- Body of a current transformer round a live 690 V copper bar: holds two coils and insulates the bar from the earthed core, with 8 mm clearance and 14 mm creepage.
- Datum: the core's centre. The 100 x 15 mm bar runs front to back, its underside 8 mm below.
- Coils lie across the bar, centred 25.5 mm above and below. Each is 103 mm long, 31.4 mm deep and 29.4 mm high, on a tube 107 mm long that the core's limb later enters.
- The core's sides start 54 mm out. With their clamp strips they reach 11 mm ahead and 9.5 mm behind.
- A 5 mm lead leaves each coil backwards, 44 mm out.
- The bar has two M6 threads in its underside, 18 mm out and 32.5 mm behind. They carry the whole transformer.
- A spacer stands 23 mm ahead.
- Indoor, open gear. 1,500 a year.

Any joint between bar and core would be a path for creepage, so both coils are cast into one block of epoxy. It is cast under pressure, with the wound tubes as inserts.

The block is 107 mm long, flush with the tubes' ends, and 86 mm high, which puts 2.8 mm of resin over and under each coil. The bar's opening is 101 x 16 mm: 0.5 mm of play at each edge and 1 mm above.

That leaves 3 mm of solid resin between the opening and the core's sides. Current could only creep round the block's front or back, so the depth is 45.5 mm. The shortest way, to the clamp strips, is then 3 + 11.75 = 14.75 mm. It still fits behind the spacer.

A foot 60 mm wide and 10 mm thick runs back under the bar, with two 6.6 mm holes for M6 screws. These pull it up against the underside, so the bar carries the transformer without a bracket. A 2 mm fillet eases the corner where foot meets block. Two 5 mm passages let the leads out.

The model, in OpenSCAD:

```openscad
// Coil casting. One block of resin round both windings and their sleeved leads, with no seam between bar and core

$fn = 96;

M6_CLEAR = 6.6;
BAR_W = 100;
BAR_T = 15;
LOWER_Z = 35;
POCKET_R = 2;
CORE_H = 68;
CORE_T = 19;
CORE_LIMB = 17;
CORE_Y = 79.5;
WINDOW_PLAY = 1;
COIL_L = 107;
COIL_W = 45.5;
COIL_R = 4;
FOOT_W = 60;
FOOT_T = 10;
FOOT_SCREW_X = 18;
FOOT_SCREW_Y = 112;
FOOT_END = 122;
FORMER_PLAY = 0.4;
FORMER_WALL = 1;
FLANGE_T = 1.5;
WINDING_L = 100;
WINDING_BUILD = 5;
LEAD_X = 44;
LEAD_D = 5;
SIDES = [-1, 1];
FORMER = [CORE_T + FORMER_PLAY + 2 * FORMER_WALL, CORE_LIMB + FORMER_PLAY + 2 * FORMER_WALL];
WINDING = [FORMER[0] + 2 * WINDING_BUILD, FORMER[1] + 2 * WINDING_BUILD];
LIMB_Z = (CORE_H - CORE_LIMB) / 2;
CORE_Z = LOWER_Z + (BAR_T + WINDOW_PLAY) / 2;
eps = 0.01;

module rounded_rectangle(size, radius) {
    offset(r = radius)
        square([size[0] - 2 * radius, size[1] - 2 * radius], center = true);
}

module coil_layer(size, radius, length) {
    rotate([90, 0, 90])
        linear_extrude(height = length, center = true)
            rounded_rectangle(size, radius);
}

module foot() {
    translate([0, 0, LOWER_Z - CORE_Z - FOOT_T])
        linear_extrude(height = FOOT_T)
            difference() {
                translate([0, (FOOT_END - CORE_Y) / 2])
                    rounded_rectangle([FOOT_W, FOOT_END - CORE_Y], COIL_R);
                for (s = SIDES)
                    translate([s * FOOT_SCREW_X, FOOT_SCREW_Y - CORE_Y])
                        circle(d = M6_CLEAR);
            }
}

// Fillet in the corner under the foot
module foot_fillet() {
    translate([0, COIL_W / 2, LOWER_Z - CORE_Z - FOOT_T])
        rotate([90, 0, 90])
            linear_extrude(height = FOOT_W, center = true)
                difference() {
                    translate([-eps, -POCKET_R])
                        square(POCKET_R + eps);
                    translate([POCKET_R, -POCKET_R])
                        circle(r = POCKET_R);
                }
}

difference() {
    union() {
        difference() {
            coil_layer([COIL_W, 2 * CORE_Z], COIL_R, COIL_L);
            cube([BAR_W + WINDOW_PLAY, COIL_W + 2 * eps, BAR_T + WINDOW_PLAY], center = true);
        }
        foot();
        foot_fillet();
    }
    for (s = SIDES)
        translate([0, 0, -s * LIMB_Z]) {
            coil_layer(FORMER, FORMER_WALL, COIL_L + 2 * eps);
            coil_layer(WINDING, FORMER_WALL + WINDING_BUILD, WINDING_L + 2 * FLANGE_T);
            translate([LEAD_X, 0, 0])
                rotate([-90, 0, 0])
                    cylinder(d = LEAD_D, h = COIL_W / 2 + eps);
        }
}
```
